Needed: the back half of a wall charger's sealed housing. Origin: centre of the cover's rim; y up, z off the wall; mm.

- Cover: inside 174 × 354 oval, sides straight for 140. M4 screws at (±81,±52), (±63,±149), (0,−171); its bosses stop at z 3. Its 1.6 tongue, 15.3 inside the skirt, ends at z 6 on a gasket 3.2 × 4.
- Power board: back at z −42; 2.9 screws at (±50,−70), (±48,120), (−37,−25), (27,81). Screwdrivers push on terminals at (−46,8), (−28,8), (18,8), (36,8), (−18,−30), (−3,−30).
- Entries from below, y −130, as (x,z): M25 (±35,−29), M20 (0,−23), M8 (−17,−8), 3 mm vent (17,−8).
- Clamps for 14 mm cables: y −101, z −27, 3.5 screws 26 apart.
- Wall plate, 1.5 thick: front z −54.3, open-topped slots 4.6 wide at x ±30, ending at y 100; lower sheet's front z −62.5; M4 screws from below at (±8,−45).
- Leave 16 behind the flange's edge for the wound lead.
- 200 N down; 150 N lead tug; IP55, −30 to +55 °C.

The part joins mains wiring, weather and wall, so one moulding in PC V0 with 3 mm walls does it all.

The basin stands 16.5 inside the flange's edge, which leaves the lead its channel. Two low ribs on the flange form a groove 4 wide and 5 high for the gasket, inside the ring of screw holes.

The box hangs on two T lugs with necks 4 wide. 200 N gives 200 / (2 × 4 × 1.5) = 17 MPa of bearing pressure, low for polycarbonate. Two pads rest on the plate's lower sheet and line up the security screws, whose brass inserts sit in blocks cored from behind.

Six bored posts carry the board, and three plain ones each stand midway between two terminals, 9 or 7.5 from where the screwdrivers push. Saddles cut to the cable's radius sit 1 high, so the clamps bite into the sheath.

One slide forms all holes of the bottom wall, and two small ones the lugs. The basin's walls have 1.5° of draft.

The model, in build123d:

```python
"""Rear tub."""

from math import radians, tan
from build123d import *

WIDTH, HEIGHT, STRAIGHT, FULLNESS = 180, 360, 140, 0.75
WALL, DRAFT, FINE_DRAFT, RIB = 3, 1.5, 0.6, 1.6
SEAL_INSET = 18.3
GROOVE_W = 4
GROOVE_H = 5
CASE_SCREWS = [(i * x, j * y) for x, y in ((81, 52), (63, 149)) for i in (-1, 1) for j in (-1, 1)] + [(0, -171)]  # the last holds the flat chin on the gasket
INSERT_L = 8
INSERT_HOLE = 5.05
INSERT_BOSS = 9.2
BOSS_D = 6.2
PILOT_D = 2.5
CLEAR_M4 = 4.5
TUB_INSET, DEPTH, TUB_R, FOOT_Y = 20, 54, 6, -130
FLOOR = WALL - DEPTH
FOOT = Pos(0, FOOT_Y) * Rot(90 + DRAFT, 0, 0)
GLAND_X, CABLE_Z, CABLE_D = 35, -29, 14
GLANDS = [FOOT * Pos(x, CABLE_Z) for x in (-GLAND_X, GLAND_X)]
GLAND_D = 25
ENTRY_PLAY = 0.25
DATA, DATA_D, SOLAR, SOLAR_D = FOOT * Pos(0, -23), 20, FOOT * Pos(-17, -8), 8  # sockets for Ethernet and for the house's current clamp
ENTRIES = [*[(place, GLAND_D) for place in GLANDS], (DATA, DATA_D), (SOLAR, SOLAR_D)]  # IEC 62444
VENT, VENT_D = FOOT * Pos(17, -8), 3
LOCK_X, LOCK_Z = 8, -45
LOCKS = [Pos(x, FOOT_Y, LOCK_Z) * Rot(90, 0, 0) for x in (-LOCK_X, LOCK_X)]
CLAMP_Y = -101
CLAMP_SPAN = 26
CLAMP_GAP = 2
PINCH = 2
CLAMPS = [Pos(x, CLAMP_Y, CABLE_Z + CLAMP_GAP) for x in (-GLAND_X, GLAND_X)]
CLAMP_SCREWS = [(x + s * CLAMP_SPAN / 2, CLAMP_Y) for x in (-GLAND_X, GLAND_X) for s in (-1, 1)]
SHEET, STANDOFF, PLAY = 1.5, 10, 0.3
WALL_Z = -DEPTH - STANDOFF
LUG_X, LUG_Y, LUG_L, NECK, LUG_W, LUG_T = 30, 100, 14, 4, 14, 2.5
PADS = [(x, -112) for x in (-20, 20)]
POWER_Z = -42
BOARD_SCREWS, GUARD_SCREWS = [(-50, -70), (50, -70), (-48, 120), (48, 120)], [(-37, -25), (27, 81)]
POWER_SCREWS = BOARD_SCREWS + GUARD_SCREWS
PARTITIONS = [(-37, 8), (27, 8)]
POSTS = [*PARTITIONS, (-10.5, -30)]
DOWN = (Align.CENTER, Align.CENTER, Align.MAX)


def lean(height, draft=DRAFT):
    return abs(height) * tan(radians(draft))


def outline(inset):
    """The pebble, seen from the front."""
    a, b, s = WIDTH / 2 - inset, (HEIGHT - STRAIGHT) / 2 - inset, STRAIGHT / 2
    with BuildSketch() as sketch:
        with BuildLine():
            Bezier((a, s), (a, s + FULLNESS * b), (FULLNESS * a, s + b), (0, s + b))
            mirror(about=Plane.XZ)
            Line((a, -s), (a, s))
            mirror(about=Plane.YZ)
        make_face()
    return sketch.face()


def slab(shape, inset, z0, z1, draft=DRAFT):
    """A shape from z0 to z1, narrowing by its draft."""
    ends = [Pos(0, 0, z0) * shape(inset), Pos(0, 0, z1) * shape(inset + lean(z1 - z0, draft))]
    return Solid.make_loft([end.outer_wire() for end in ends], ruled=True)


def band(width, z0, z1, draft):
    """A ring along the gasket's line."""
    return slab(outline, SEAL_INSET - width / 2, z0, z1, draft) - slab(outline, SEAL_INSET + width / 2, z0, z1, -draft)


def boss(d, bore, tip, root, draft=FINE_DRAFT):
    """A cored post whose wall thickens from its tip to its root."""
    more = lean(root - tip, draft)
    with BuildPart() as post:
        with BuildSketch(Plane.XZ):
            Polygon((bore / 2, tip), (d / 2, tip), (d / 2 + more, root), (bore and bore / 2 - more, root), align=None)
        revolve()
    return post.part


def basin(under):
    """The tub's body, a given depth under its skin."""
    with BuildPart() as body:
        add(slab(outline, TUB_INSET + under, WALL, under - DEPTH))
        split(bisect_by=Plane(FOOT).offset(-under), keep=Keep.BOTTOM)
        fillet(body.edges().filter_by_position(Axis.Z, -DEPTH - 1, 0), TUB_R - under)
    return body.part


with BuildPart() as tub:
    add(basin(0))
    add(slab(outline, WALL + 0.5, 0, WALL, 1))  # flange, inside the cover's skirt
    add(band(GROOVE_W + 2 * RIB + 0.4, WALL, WALL + GROOVE_H, 1))
    add(band(GROOVE_W, WALL, WALL + GROOVE_H, -1), mode=Mode.SUBTRACT)
    add(basin(WALL), mode=Mode.SUBTRACT)
    with Locations(CASE_SCREWS):
        Hole(CLEAR_M4 / 2)
    with Locations(POWER_SCREWS):
        add(boss(BOSS_D, PILOT_D, POWER_Z, FLOOR))
    with Locations(POSTS):  # these bear the screwdriver's push on the terminals
        add(boss(3, 0, POWER_Z, FLOOR))
    with BuildSketch(Plane.XY.offset(FLOOR)):  # cable saddles
        with Locations((-GLAND_X, CLAMP_Y), (GLAND_X, CLAMP_Y)):
            Rectangle(CLAMP_SPAN - 5, WALL)
    extrude(amount=CABLE_Z - CLAMP_GAP - FLOOR, taper=FINE_DRAFT)
    with Locations([place * Pos(0, 0, PINCH / 2 - CLAMP_GAP) for place in CLAMPS]):
        Cylinder(CABLE_D / 2, 2 * WALL, rotation=(90, 0, 0), mode=Mode.SUBTRACT)
    with Locations(CLAMP_SCREWS):
        add(boss(7.5, 3.1, CABLE_Z + CLAMP_GAP, FLOOR))
    blocks = [(x, FOOT_Y + 7.5) for x in (-LOCK_X, LOCK_X)]
    with BuildSketch(Plane.XY.offset(FLOOR - 1)), Locations(blocks):  # bosses of the security screws
        Rectangle(INSERT_BOSS, 9)
    extrude(amount=LOCK_Z + 5.5 - FLOOR, taper=1)
    with Locations(blocks):  # cored from behind
        add(boss(6, 0, FLOOR + 1.5, -DEPTH, 2), mode=Mode.SUBTRACT)
    with Locations(LOCKS):
        add(boss(INSERT_BOSS - 1, 0, 0, -WALL))
        add(boss(INSERT_HOLE, 0, 0, -INSERT_L - 1.5, -FINE_DRAFT), mode=Mode.SUBTRACT)
    for place, d in (*ENTRIES, (VENT, VENT_D)):
        add(place * boss(d + ENTRY_PLAY, 0, -WALL, 0, DRAFT), mode=Mode.SUBTRACT)
    with Locations(PADS):  # these rest on the wall plate and line up the security screws
        add(boss(7, 3.6, WALL_Z + SHEET, -DEPTH, 1))
    with Locations([(x, LUG_Y + LUG_L / 2, -DEPTH) for x in (-LUG_X, LUG_X)]):  # T lugs
        Box(NECK, LUG_L, SHEET + 2 * PLAY, align=DOWN)
        with Locations((0, 0, -SHEET - 2 * PLAY)):
            Box(LUG_W, LUG_L, LUG_T, align=DOWN)

result = tub.part
```
